One arm of an indoor quadrotor carries a motor, a leg and a marker mast. Datum: x outward from the aircraft's middle, z = 0 on the arm's top, mm.

- Deck on top: M2.5 screws at (34.6, ±7) and (53.7, ±11.3).
- Lower plate at z = −36: M2.5 screws at (55, ±11.3). Leads pass between these along the middle.
- Motor, 34 across, at x = 225: M3 screws from below, 12.5 out at 37° and 217°, 9.5 out at 127° and 307°. Its 7 mm shaft clip hangs below its base, and the shaft ends 2.2 below it.
- Leg, 9 thick about y = 0: top along x, z (202, −11), (216, −5), (242, −5); pocket 6.1 wide about y = 0, corners (204.85, −50.15), (214.65, −50.15), (223.15, −11); M3 bolts at x = 210, z = −22 and −44.
- Mast: upright beam 7.4 wide at x = 73, its back on y = 12.5; M3 screws at z = −4 and −12.
- M3 stand-off at (57, −15, −12).
- A 40 × 14 × 5 speed controller is taped alongside.
- Loads: 12.5 N up at the motor; 41 N up at the foot, x = 182.
- Ten a year.

Stiffness decides this arm. At ten a year I print it in PA12 powder, lying flat so that it bends along its layers. PA12 is only about 1,700 MPa stiff, and an 11 mm deep truss has some 950 mm⁴. A hollow V keel under it, 20 mm deep in all with 1.3 mm walls and a 3.5 mm floor, brings that to about 6,600 mm⁴. Bending of the beam then lifts the motor about 1.7 mm at 12.5 N. The truss openings let the powder out, and the keel's flank gives the speed controller a flat place.

Two posts reach down to the lower plate with a 15.2 mm gap for leads. A 5.8 mm fin fills the leg's pocket with 0.15 mm of play each side. The pad is 40 mm across, with 3.6 mm of material over the motor screws' heads and a recess for the shaft clip.

The mast stands between two ribs 7.6 mm apart, so its screws only clamp. The M2.5 holes and the M3 holes for mast and stand-off take heat-set inserts.

The model, in CadQuery:

```python
"""Mast arm. An arm with a ribbed seat and two inserts for the tall mast, and an insert for the stand-off."""

from math import acos, atan2, cos, degrees, radians, sin
import cadquery as cq

MOTOR_R = 225  # from the middle to each rotor's axis
ARM_TOP = 203  # above the floor, from which LEG_BOLTS gives its heights too
BAY = 36  # between lower plate and deck
M3_CLEAR = 3.4
M25_INSERT = 3.5
M3_INSERT = 4
INSERT_DEPTH = 5.5
ARM_W, ARM_H = 25, 11
ROOT_START, ROOT_END, ROOT_W, ROOT_T = 29, 60, 30, 7
POST_R, POST_L, POST_Y, POST_GAP = 55, 8, 11.3, 15.2
TOP_SCREWS = [(34.6, 7), (34.6, -7), (53.7, POST_Y), (53.7, -POST_Y)]
ROOT_WINDOW_R, ROOT_WINDOW = 43, (15, 11)  # leaves 2 of wall round the inner inserts
FOOT_SCREWS = [(POST_R, POST_Y), (POST_R, -POST_Y)]
ARCH_END = 76
TRUSS_START, TRUSS_END, FIRST_NODE, CELL, CELLS, RAIL, SPINE, RIB = 65, 200, 72, 27, 5, 3, 2.6, 1.8
KEEL_H, KEEL_W, KEEL_END, KEEL_FLOOR, KEEL_WALL = 20, 12, 176, 3.5, 1.3
PAD_D, PAD_T = 40, 5
LIP_W, LIP_H, LIP_START = 2, 1.5, 194  # the raised edge round the motor
ARM_END = MOTOR_R + PAD_D / 2
FLANK = cq.Vector((KEEL_W - ARM_W) / 2, ARM_H - KEEL_H)  # down the keel's side
RAMP_START, RAMP_END = 202, 216  # the underside rises from the beam to the motor pad
MOTOR_SCREW_SEAT = 3.6  # pad left above the screw heads
FIN_T, FIN_INNER, FIN_OUTER, FIN_TIP, FIN_H = 5.8, 205, 223, 214.5, 50
MAST_R, MAST_DROPS, MAST_SEAT = 73, (4, 12), (16.5, 8.5)  # two screws for the tall mast in the side of one arm; height and depth of their seat
STAND_OFF_AT = (57, -12)
LEG_BOLTS = [(210, 181), (210, 159)]
BOLT_ANGLE = 37  # puts all four screws beside the leg, so that a motor comes off alone
MOTOR_BOLTS = [(r * cos(radians(BOLT_ANGLE + 90 * k)), r * sin(radians(BOLT_ANGLE + 90 * k))) for k, r in enumerate((12.5, 9.5, 12.5, 9.5))]  # crossed pairs at 25 and 19
LEAD_IN = 0.3
BEAM_W = 7.4
MAST_RIB, MAST_RIB_H, MAST_PLAY = 2, 3, 0.1  # each mast stands between two ribs


def both_sides(points):
    return [*points, *[(-u, v) for u, v in reversed(points)]]


def beam_seat(start, end, depth):
    """A pad with two ribs, between which a toy beam lies along x on z = 0."""
    half = BEAM_W / 2 + MAST_PLAY
    return (
        cq.Workplane("YZ", origin=(start, 0, 0))
        .polyline(both_sides([(half + MAST_RIB, -depth), (half + MAST_RIB, MAST_RIB_H), (half + LEAD_IN, MAST_RIB_H), (half, MAST_RIB_H - LEAD_IN), (half, 0)]))
        .close()
        .extrude(end - start)
    )


def truss_openings():
    """Triangles on both sides of a spine, between ribs that cross on it."""
    half = ARM_W / 2 - RAIL
    slant = degrees(atan2(2 * half + RIB, CELL))
    return (
        cq.Sketch()
        .push([((TRUSS_START + TRUSS_END) / 2, 0)])
        .rect(TRUSS_END - TRUSS_START, 2 * half)
        .rect(TRUSS_END - TRUSS_START, SPINE, mode="s")
        .reset()
        .push([(FIRST_NODE + k * CELL, 0) for k in range(CELLS)])
        .rect(2 * CELL, RIB, angle=slant, mode="s")
        .rect(2 * CELL, RIB, angle=-slant, mode="s")
        .reset()
        .clean()
        .vertices()
        .fillet(0.6)
        .reset()
    )


def lead_slots(radius, width, spread):
    """Two curved slots round the motor's axis."""
    s, c = sin(radians(spread)), cos(radians(spread))
    outer, inner = radius + width / 2, radius - width / 2
    tip_x, tip_y = radius * s + width / 2 * c, radius * c - width / 2 * s
    return (
        cq.Workplane("XY", origin=(MOTOR_R, 0, 0))
        .moveTo(outer * s, outer * c)
        .threePointArc((0, outer), (-outer * s, outer * c))
        .threePointArc((-tip_x, tip_y), (-inner * s, inner * c))
        .threePointArc((0, inner), (inner * s, inner * c))
        .threePointArc((tip_x, tip_y), (outer * s, outer * c))
        .close()
        .extrude(-ARM_H)
        .mirror("XZ", union=True)
    )


def keel(start, end, wall=0, floor=0):
    """The keel under the truss, or the hollow in it; it runs out toward the leg."""
    inset = wall * FLANK.Length / -FLANK.y
    body = (
        cq.Workplane("YZ", origin=(start, 0, 0))
        .polyline(both_sides([(ARM_W / 2 - inset, -ARM_H), (KEEL_W / 2 - inset, -KEEL_H)]))
        .close()
        .extrude(end - start)
    )
    run_out = (
        cq.Workplane("XZ")
        .polyline([(0, 0), (0, floor - KEEL_H), (KEEL_END, floor - KEEL_H), (RAMP_START, floor - ARM_H), (RAMP_START, 0)])
        .close()
        .extrude(ARM_W, both=True)
    )
    return body.intersect(run_out)


def plan():
    """The arm from above, flared into the round motor pad."""
    half, root, flare = ARM_W / 2, ROOT_W / 2, 70
    turn = acos((half + flare) / (PAD_D / 2 + flare))
    flare_x = MOTOR_R - (PAD_D / 2 + flare) * sin(turn)
    mid_x, mid_y = flare_x + flare * sin(turn / 2), half + flare * (1 - cos(turn / 2))
    end_x, end_y = flare_x + flare * sin(turn), half + flare * (1 - cos(turn))
    side = [(ROOT_START, 11), (45, 11), (49, root), (ROOT_END, root), (68, half), (flare_x, half)]
    return (
        cq.Workplane("XY")
        .polyline([(x, -y) for x, y in side])
        .threePointArc((mid_x, -mid_y), (end_x, -end_y))
        .threePointArc((ARM_END, 0), (end_x, end_y))
        .threePointArc((mid_x, mid_y), (flare_x, half))
        .polyline(side[-2::-1], includeCurrent=True)
        .close()
    )


def fin():
    """The fin under the motor pad, on which the leg is bolted."""
    return (
        cq.Workplane("XZ")
        .polyline([(FIN_INNER, -4), (FIN_INNER, -FIN_H), (FIN_TIP, -FIN_H), (FIN_OUTER, -ARM_H), (FIN_OUTER, -4)])
        .close()
        .pushPoints([(x, z - ARM_TOP) for x, z in LEG_BOLTS])
        .circle(M3_CLEAR / 2)
        .extrude(FIN_T / 2, both=True)
    )


def make_arm():
    """A truss beam on a keel, between a root with two posts and a round motor pad with a fin."""
    post_in, post_out = POST_R - POST_L / 2, POST_R + POST_L / 2
    arch, bend, diagonal = ARCH_END - post_out, 6, sin(radians(45))
    body = plan().extrude(-BAY)
    body = body.edges("|Z").edges("<X").fillet(5)
    body = body.edges("|Z").edges(cq.selectors.BoxSelector((44, -PAD_D, -BAY), (50, PAD_D, 0))).fillet(3)
    profile = (
        cq.Workplane("XZ")
        .polyline([(ROOT_START, -ROOT_T), (ROOT_START, 0), (ARM_END + 1, 0), (ARM_END + 1, -PAD_T), (RAMP_END, -PAD_T), (RAMP_START, -ARM_H), (ARCH_END, -ARM_H)])
        .threePointArc((ARCH_END - arch * diagonal, -ARM_H - arch * (1 - diagonal)), (post_out, -ARM_H - arch))
        .lineTo(post_out, -BAY)
        .lineTo(post_in, -BAY)
        .lineTo(post_in, -ROOT_T - bend)
        .threePointArc((post_in - bend * (1 - diagonal), -ROOT_T - bend * (1 - diagonal)), (post_in - bend, -ROOT_T))
        .close()
        .extrude(PAD_D, both=True)
    )
    body = body.intersect(profile)

    # the way for the leads between the two posts
    way = (
        cq.Workplane("XY")
        .box(ARCH_END + 1 - ROOT_START, POST_GAP, BAY)
        .edges("|X")
        .fillet(4)
        .translate(((ROOT_START + ARCH_END + 1) / 2, 0, -ARM_H - BAY / 2))
    )
    body = body.cut(way)
    body = body.union(keel(post_in, RAMP_START))
    body = body.cut(keel(TRUSS_START, RAMP_START, KEEL_WALL, KEEL_FLOOR))

    lip_side = (
        cq.Workplane("XZ")
        .polyline([(LIP_START, 0), (ARM_END + 1, 0), (ARM_END + 1, LIP_H), (RAMP_END, LIP_H)])
        .close()
        .extrude(PAD_D, both=True)
    )
    lip = plan().extrude(LIP_H).cut(plan().offset2D(-LIP_W).extrude(LIP_H)).intersect(lip_side)
    body = body.union(lip)

    body = body.cut(cq.Workplane("XY").placeSketch(truss_openings()).extrude(-ARM_H))
    body = body.cut(cq.Workplane("XY").center(ROOT_WINDOW_R, 0).slot2D(*ROOT_WINDOW).extrude(-ARM_H))
    body = body.cut(lead_slots(16.2, 3.4, 16))
    body = body.union(fin())

    motor = cq.Workplane("XY", origin=(MOTOR_R, 0, 0))
    body = body.cut(motor.circle(4.5).extrude(-3))  # room for the shaft's clip
    body = body.cut(cq.Workplane("XY", origin=(MOTOR_R, 0, 0)).pushPoints(MOTOR_BOLTS).circle(M3_CLEAR / 2).extrude(-PAD_T))
    body = body.cut(cq.Workplane("XY", origin=(MOTOR_R, 0, -MOTOR_SCREW_SEAT)).pushPoints(MOTOR_BOLTS).circle(3.1).extrude(-ARM_H))
    body = body.cut(cq.Workplane("XY").pushPoints(TOP_SCREWS).circle(M25_INSERT / 2).extrude(-INSERT_DEPTH))
    body = body.cut(cq.Workplane("XY", origin=(0, 0, -BAY)).pushPoints(FOOT_SCREWS).circle(M25_INSERT / 2).extrude(INSERT_DEPTH))
    return body


side = cq.Plane(origin=(MAST_R, ARM_W / 2, 0), xDir=(0, 0, -1), normal=(0, 1, 0))
arm = make_arm().union(cq.Workplane(obj=beam_seat(0, *MAST_SEAT).val().moved(side.location)))
arm = arm.cut(cq.Workplane(side).pushPoints([(drop, 0) for drop in MAST_DROPS]).circle(M3_INSERT / 2).extrude(-INSERT_DEPTH - 1))
arm = arm.cut(
    cq.Workplane("XZ", origin=(STAND_OFF_AT[0], -ROOT_W / 2, STAND_OFF_AT[1]))
    .circle(M3_INSERT / 2)
    .extrude(-INSERT_DEPTH - 1)
)

result = arm
```
